A battery door is needed for the rear of a toy-brick robot; it also has to hold a toy beam. Take the middle of the opening's lower edge, on the seat, as datum: x across, y outward, z up.

- Opening: 35.8 mm wide and 20.4 mm high. The housing's outer face is at y 1.8.
- M1.6 countersunk screws with 3 mm heads enter at x ±17.5, z 10, where the housing has round recesses 5.2 mm across. The door comes off at every battery change and must need a tool.
- Toy beam: a thin one, clips straight onto the door by its 4.85 mm holes at x ±4, z 9.5. On their far side the holes widen into a counterbore, which starts 3.1 mm from the door.
- Inside, a foam pad 20 × 10 × 3 mm, centred at z 8.75, is squeezed by 1 mm. The battery, 45 g, ends in a snap plate 25 × 12.5 mm whose face is at y −2.
- The robot may fall 0.75 m.
- 3,000 are needed each year.

Since the door must carry pegs outside and stop a battery inside, I mould it in ABS as a 1.7 mm plate. It is 35.6 × 20.2 mm, which leaves 0.1 mm all round. The screws lie almost at the plate's edge, so a round ear of 2.5 mm radius surrounds each one. Countersinks keep their heads flush with the face, clear of a beam.

The pegs are split and 5.1 mm across the lip, so each half springs in by 0.125 mm. Two slides meet in their middle to form lip and split, and the face drafts both ways from there.

Two ribs, 1.2 mm high, stand beside the foam at x ±11. They leave 0.8 mm to the snap plate: the foam holds the battery in normal use, and the ribs take its weight in a fall.

CAD program (FreeCAD, mm):

```python
"""Battery door. The axes run as in the brief, but its datum lies at (0, 27.7, 7.5) here."""

import math
import FreeCAD as App
import Part
from FreeCAD import Vector

DRAFT = 0.7
PLAY = 0.1
BRICK_PITCH = 8
PEG_D = 4.8
PEG_LENGTH, PEG_SPLIT, PEG_LIP, PEG_SPREAD, PEG_Z = 3.6, 1.7, 0.3, 0.15, 17  # the lip latches in the far counterbore of a thin beam, 3.1 from the wall
PEG_ROW = [-BRICK_PITCH / 2, BRICK_PITCH / 2]
BASE_W = 46
BASE_D = 59
SILL_Z, SEAM_Z = 7.5, 27.9
RIB = 1.2
HATCH_W, HATCH_T, EAR_R, HATCH_SCREW_X, HATCH_SCREW_Z = 35.6, 1.7, 2.5, 17.5, 17.5
HATCH_SEAT = BASE_D / 2 - HATCH_T - PLAY
HATCH_SCREW = 1.6
BATTERY_H = 17.5
PAD = (20, 10, 1)
PAD_RIB_X, PAD_RIB_H = PAD[0] / 2 + 1, 1.2  # the ribs beside a pad take the battery's weight in a fall
BATTERY_Z = SILL_Z + BATTERY_H / 2


def rod(d, start, way, length):
    return Part.makeCylinder(d / 2, length, start, way)


def drafted(w, d, z0, z1, draft=DRAFT, blend=0):
    """A block that has its size at z0 and narrows toward z1, where its edges may be blended."""
    inset = abs(z1 - z0) * math.tan(math.radians(draft))
    wires = []
    for x, y, z in ((w / 2, d / 2, z0), (w / 2 - inset, d / 2 - inset, z1)):
        wires.append(Part.makePolygon([Vector(-x, -y, z), Vector(x, -y, z), Vector(x, y, z), Vector(-x, y, z), Vector(-x, -y, z)]))
    part = Part.makeLoft(wires, True, True)
    if blend:
        part = part.makeFillet(blend, [e for e in part.Edges if abs(e.CenterOfMass.z - z1) < 1e-4])
    return part


def peg():
    """A split toy-brick pin along z, rooted half a millimetre in its wall: a slim shank that flares into a lip, with a lead-in at its tip.
    Each half of the lip has the pin's radius and is set outward, so the two are 5.1 across and close to a circle in a hole."""
    lip, shank = PEG_D / 2, PEG_D / 2 - PEG_LIP
    profile = [(0, -0.5), (shank, -0.5), (shank, PEG_LENGTH - 0.75), (lip, PEG_LENGTH - 0.35), (lip, PEG_LENGTH - 0.2), (lip - PEG_SPREAD, PEG_LENGTH), (0, PEG_LENGTH), (0, -0.5)]
    outline = Part.makePolygon([Vector(0, -r, z) for r, z in profile])
    half = Part.Face(outline).revolve(Vector(0, 0, 0), Vector(0, 0, 1), 180)
    half = half.translated(Vector(PEG_SPREAD, 0, 0))
    part = half.fuse(half.rotated(Vector(0, 0, 0), Vector(0, 0, 1), 180))
    return part.cut(drafted(PEG_SPLIT, 2 * PEG_D, PEG_LENGTH, -0.1, draft=1, blend=0.5))


def hatch_outline(y0, y1):
    height = SEAM_Z - SILL_Z - 2 * PLAY
    plate = Part.makeBox(HATCH_W, y1 - y0, height, Vector(-HATCH_W / 2, y0, SILL_Z + PLAY))
    ears = [rod(2 * EAR_R, Vector(x, y0, HATCH_SCREW_Z), Vector(0, 1, 0), y1 - y0) for x in (-HATCH_SCREW_X, HATCH_SCREW_X)]
    return plate.multiFuse(ears).removeSplitter()


face = HATCH_SEAT + HATCH_T

# its face is drafted both ways from the middle of the pegs
upper, lower = [drafted(BASE_W, 2 * face, 0, end - PEG_Z).translated(Vector(0, 0, PEG_Z)) for end in (SEAM_Z, SILL_Z)]
part = upper.fuse(lower).common(hatch_outline(HATCH_SEAT, BASE_D)).removeSplitter()

added = []
pin = peg().rotated(Vector(0, 0, 0), Vector(1, 0, 0), -90)
for x in PEG_ROW:
    added.append(pin.translated(Vector(x, face, PEG_Z)))
rib = drafted(RIB, 12, -0.3, PAD_RIB_H).rotated(Vector(0, 0, 0), Vector(1, 0, 0), 90)
for x in (-PAD_RIB_X, PAD_RIB_X):
    added.append(rib.translated(Vector(x, HATCH_SEAT, BATTERY_Z)))
part = part.multiFuse(added).removeSplitter()

for x in (-HATCH_SCREW_X, HATCH_SCREW_X):
    start = Vector(x, face, HATCH_SCREW_Z)
    part = part.cut(rod(HATCH_SCREW + 0.3, start, Vector(0, -1, 0), HATCH_T))
    part = part.cut(Part.makeCone(HATCH_SCREW / 2 + 1, HATCH_SCREW / 2, 1, start, Vector(0, -1, 0)))

result = part.removeSplitter()
Part.show(result)
```
